This is the body of a fanless servo motor: it grips the stator, sheds its heat and joins the two end shields. Stations run rearwards from its front face.

- Shields: faces 140 mm apart, each with a 121.96 mm spigot 5.5 mm long. M6 screws on a 136 mm circle reach in 12.5 mm in front and 14.5 mm behind, 13.5° anticlockwise of the corners seen from behind.
- Stator: 122.10 to 122.21 mm across, from 17 to 117 mm, with a notch 4.1 mm wide and 2.6 mm deep along its top.
- Machine bolts: M8 with 16 mm washers, at the corners on a 145 mm circle, put in from behind.
- On top, 65 mm above the axis: a connector block with M3 screws on a 31 mm square, centred at 117.5 mm. Four screws, the power leads and an earth screw enter under it. A 39 mm wide label sits ahead.

Width is 130 mm. Peak torque is 25 N m, the winding loses about 100 W, and the housing may reach 105 °C. Build 20,000 a year; other lengths will follow.

Other lengths will follow, so the section is extruded in 6063-T6 and sawn: one die serves them all.

Four arms 84 mm wide leave the corners open. The flats there stand 64 mm from the axis, and the washers' inner edges come to 64.5 mm. Grooves on all four sides add surface for the heat. Those beside the M6 threads are only 2 mm deep, which leaves about 2 mm of metal. The middle of the top stays flat for label and block.

The raw 120.5 mm bore is opened to 122 mm from the front as far as 117 mm. The step left there stops the stator. Shrunk on, the wall sees about 0.175 / 122 × 69,000 = 99 MPa at the mean fit; it is 2.9 mm at its thinnest. When hot the grip fades, so two holes in the top take 4 mm pins that stand in the stator's notch.

CAD program (CadQuery, mm):

```python
"""Housing. Z runs to the rear from its front face, and Y is up.

The stations in LEAD_AT, EARTH_AT, LOCK_PINS_AT, STACK_AT and BLOCK_AT count from the motor's mounting face, which lies FLANGE_T ahead of that face.
"""

import math
import cadquery as cq

FRAME = 130
FLANGE_T = 14
TIE_R = 68
TIE_ANGLE = 58.5
HOUSING_L, ARM_W, CORNER_FLAT = 140, 84, 64  # the corners clear an ISO 7089 washer on each M8 bolt
TOP_GROOVE_X, TOP_GROOVE_PITCH, TOP_GROOVE_W, TOP_GROOVE_DEPTHS = 22.2, 5, 3.4, (4, 5.5, 2, 2)  # depths
SIDE_GROOVE_X, SIDE_GROOVE_PITCH, SIDE_GROOVE_W, SIDE_GROOVE_DEPTHS = 5, 4.6, 3, (1.2, 1.6, 2.3, 3.4, 4.5, 6, 2, 2)  # depths
NOTCH_GROOVE_Y, NOTCH_GROOVE_PITCH, NOTCH_GROOVE_W, NOTCH_GROOVE_DEPTH = 53.2, 4, 2.4, 1.2
PROFILE_EDGE = 0.4
BORE, RAW_BORE, REAR_SEAT_L = 122, 120.5, 6.5
LEAD_HOLE, LEAD_AT, EARTH_AT = 11, (1.5, 141), (-10.5, 137.5)  # across and station, under the block
LOCK_PIN_HOLE = 3.97
LOCK_PINS_AT = (58, 82)
LEAD_IN = 0.6
SHEET, SHEETS, STACK_AT = 0.5, 200, 31
STACK_L = SHEET * SHEETS
STACK_END = STACK_AT + STACK_L
BLOCK_AT = 131.5
SOCKET_HOLES = 31
PITCH = {2: 0.4, 3: 0.5, 4: 0.7, 5: 0.8, 6: 1}
TIE_TAP = (6, 17, 20)


def lean(depth, angle):
    return depth * math.tan(math.radians(angle))


def half_section(points):
    """The solid of a round feature, from (radius, z)."""
    return cq.Workplane("XZ").polyline(points).close().revolve(360, (0, 0, 0), (0, 1, 0))


def tapped_hole(d, thread, drilled):
    """A blind tapped hole that runs down from z = 0 and ends in the drill's point."""
    core = (d - PITCH[d]) / 2
    return half_section([(0, 0), (d / 2, 0), (d / 2, -thread), (core, -thread), (core, -drilled), (0, -drilled - lean(core, 20))])


def arm_outline(first, pitch, width, depths):
    """The grooved edge of the arm that points up, from its right root to its left one."""
    root, top, side = CORNER_FLAT * math.sqrt(2) - ARM_W / 2, FRAME / 2, ARM_W / 2
    points = [(side, root)]
    for y in (NOTCH_GROOVE_Y + k * NOTCH_GROOVE_PITCH for k in range(3)):
        low, high = y - NOTCH_GROOVE_W / 2, y + NOTCH_GROOVE_W / 2
        points += [(side, low), (side - NOTCH_GROOVE_DEPTH, low), (side - NOTCH_GROOVE_DEPTH, high), (side, high)]
    points.append((side, top))
    for k, depth in reversed(list(enumerate(depths))):
        far, near = first + k * pitch + width / 2, first + k * pitch - width / 2
        points += [(far, top), (far, top - depth), (near, top - depth), (near, top)]
    return points + [(-x, y) for x, y in points[::-1]]


def housing_section():
    """The extruded section. The top has a flat for label and block; the underside is like the flanks."""
    top = arm_outline(TOP_GROOVE_X, TOP_GROOVE_PITCH, TOP_GROOVE_W, TOP_GROOVE_DEPTHS)
    flank = arm_outline(SIDE_GROOVE_X, SIDE_GROOVE_PITCH, SIDE_GROOVE_W, SIDE_GROOVE_DEPTHS)
    points = []
    for arm in (flank, flank, flank, top):
        points = arm + [(-y, x) for x, y in points]  # a quarter turn for the arms so far
    # the roots of the arms stay sharp
    beyond_roots = NOTCH_GROOVE_Y - NOTCH_GROOVE_W
    return (
        cq.Sketch()
        .polygon(points + points[:1])
        .vertices()
        .filter(lambda v: max(abs(c) for c in v.toTuple()) > beyond_roots)
        .fillet(PROFILE_EDGE)
        .reset()
    )


STATOR_SEAT = [(BORE / 2 + LEAD_IN, 0), (BORE / 2, 1.5 * LEAD_IN), (BORE / 2, STACK_END - FLANGE_T), (RAW_BORE / 2, STACK_END - FLANGE_T)]
SHIELD_SEAT = [(BORE / 2 + LEAD_IN, HOUSING_L), (BORE / 2, HOUSING_L - 1.5 * LEAD_IN), (BORE / 2, HOUSING_L - REAR_SEAT_L), (RAW_BORE / 2, HOUSING_L - REAR_SEAT_L)]
SOCKET_SCREWS = [(x * SOCKET_HOLES / 2, y * SOCKET_HOLES / 2) for x, y in ((-1, -1), (1, -1), (1, 1), (-1, 1))]

housing = cq.Workplane("XY").placeSketch(housing_section()).extrude(HOUSING_L)
housing = housing.cut(half_section([(0, 0), *STATOR_SEAT, *SHIELD_SEAT[::-1], (0, HOUSING_L)]))

tie_hole = tapped_hole(*TIE_TAP).val()
rear_ties = (
    cq.Workplane("XY", origin=(0, 0, HOUSING_L))
    .polarArray(TIE_R, TIE_ANGLE, 360, 4)
    .eachpoint(lambda loc: tie_hole.moved(loc), True)
)
housing = housing.cut(rear_ties).cut(rear_ties.mirror("XY", (0, 0, HOUSING_L / 2)))

# through the top wall: block screws, earth screw, leads and the stator's pins
holes = [
    ([(x, BLOCK_AT + y) for x, y in SOCKET_SCREWS], 3),
    ([EARTH_AT], 4),
    ([LEAD_AT], LEAD_HOLE),
    ([(0, at) for at in LOCK_PINS_AT], LOCK_PIN_HOLE),
]
for points, d in holes:
    housing = housing.cut(
        cq.Workplane("XZ", origin=(0, FRAME / 2, -FLANGE_T)).pushPoints(points).circle(d / 2).extrude(10)
    )

result = housing
```
